Hoses and cables must cross the floor of a lifting station, under the lane where pallets pass. This part covers them.

The datum is the middle of the lane, at floor level:
- Six lines, up to 6 mm thick and laid 7 apart, come down from above at each side, about 647 from the middle.
- Foot plates lie on the floor at both sides, 12 thick, with their inner edges at 655. The part rests on them and is welded to them.
- Sills between the posts, from 25 to 65 high, have their inner faces at 665.
- Rests for the pallets cross above, with their undersides at 180.
- Fitters may step on it: 1 kN at the middle.
- Dust and sweeping.
- 60 a year.

Closed tube protects the lines from boots and brooms on all sides. A section 60 wide and 40 high has 57 inside, and six lines 7 apart take about 41.

At 1,328 long it ends 1 short of each sill and lies 9 onto each foot plate. Both ends are sawn at 45°, so that the top is 80 shorter than the bottom. The mouths open upward, and lines coming down turn into them. The cut leaves the top wall with a 45° edge on the inside of that turn, sharper than a square one, and a line pulled tight would chafe on it if it were bare. So both mouths are deburred after sawing, and each top edge gets rubber edge trim for 1.5 sheet, 54 long, which covers the flat between the tube's corners. The trim is pushed on after welding and painting, before lines are laid.

The duct hangs 12 above the floor between its ends. A 1 kN step bends it with 1 × 1.328 / 4 = 0.33 kN m. With a 1.5 wall the modulus is about 4 cm³, which gives 84 MPa and a sag of 3, so it does not touch the floor. S235 needs only the two saw cuts, deburring and the trim.

CAD program (FreeCAD, mm):

```python
"""Floor duct, lying along z from 0, with +x up.

The origin is the middle of the section at one end: 664 to the side of the lane's middle, and 32 above the floor.
"""

import FreeCAD as App
import Part
from FreeCAD import Vector

FLOOR_DUCT = 40
FLOOR_DUCT_W = 60
FLOOR_DUCT_WALL = 1.5
FLOOR_DUCT_L = 1328


def rounded_bar(width, height, length, radius):
    bar = Part.makeBox(width, height, length, Vector(-width / 2, -height / 2, 0))
    corners = [e for e in bar.Edges if e.BoundBox.ZLength > length / 2]
    return bar.makeFillet(radius, corners)


width = FLOOR_DUCT
height = FLOOR_DUCT_W
wall = FLOOR_DUCT_WALL
length = FLOOR_DUCT_L
mitred = True  # deburr both mouths; their top edges get rubber edge trim after painting

part = rounded_bar(width, height, length, 2 * wall)
part = part.cut(rounded_bar(width - 2 * wall, height - 2 * wall, length, wall))
if mitred:
    # 45 degrees at both ends, with the long side at -x
    profile = Part.makePolygon([
        Vector(-width, -height, -width / 2),
        Vector(width, -height, 3 * width / 2),
        Vector(width, -height, length - 3 * width / 2),
        Vector(-width, -height, length + width / 2),
        Vector(-width, -height, -width / 2),
    ])
    part = part.common(Part.Face(profile).extrude(Vector(0, 2 * height, 0)))

result = part
Part.show(result)
```
